Background: a flat steel cover closes the connector window in a robot's cast base, and this part seals the joint.

Requirements:
- Cover 198 × 232 mm with 8 mm corners; window 164 × 196 mm with 10 mm corners, on the same centre.
- Eight M5 screws at the corners and side middles of a 180 × 214 mm rectangle. Each passes through a metal spacer, 8 mm outside and 4 mm long, which fixes the gap.
- The base's face is left as cast, the cover is plain sheet.
- Dust and water jets from outside (IP65). The cover is taken off for service.
- 800 a year.

The spacers hold the gap at 4 mm however hard the screws are tightened, so the seal has to supply its own pressure. A 6 mm sheet of closed-cell foam is squeezed by a third. It follows an unmachined cover and a cast face, and its closed cells do not soak up water.

The shape is one flat ring, cut in one stroke with a steel-rule die. It has no joint in its run, where strips would have four. Its outside follows the cover and its inside the window, which leaves a band 17 to 18 mm wide.

The eight holes are 8 mm, so the foam closes round each spacer. At least 4 mm of foam remains between a hole and the window, and 5 mm to the outer edge.

The part in FreeCAD (millimetres):

```python
"""Gasket."""

import FreeCAD as App
import Part
from FreeCAD import Vector

WINDOW_W = 164
WINDOW_H = 196
PLATE_W = 198
PLATE_H = 232
GASKET_T = 6  # the foam is squeezed by a third against the cast face
PANEL_SPACER_OUTSIDE = 8
PLATE_SCREWS = [(u, v) for u in (-90, 0, 90) for v in (-107, 0, 107) if u or v]


def rounded_plate(width, height, radius):
    plate = Part.makeBox(width, height, GASKET_T, Vector(-width / 2, -height / 2, 0))
    corners = [e for e in plate.Edges if e.BoundBox.ZLength > GASKET_T / 2]
    return plate.makeFillet(radius, corners)


plate = rounded_plate(PLATE_W, PLATE_H, 8)
window = rounded_plate(WINDOW_W, WINDOW_H, 10)
holes = [
    Part.makeCylinder(PANEL_SPACER_OUTSIDE / 2, GASKET_T, Vector(u, v, 0))
    for u, v in PLATE_SCREWS
]

result = plate.cut([window] + holes)
Part.show(result)
```
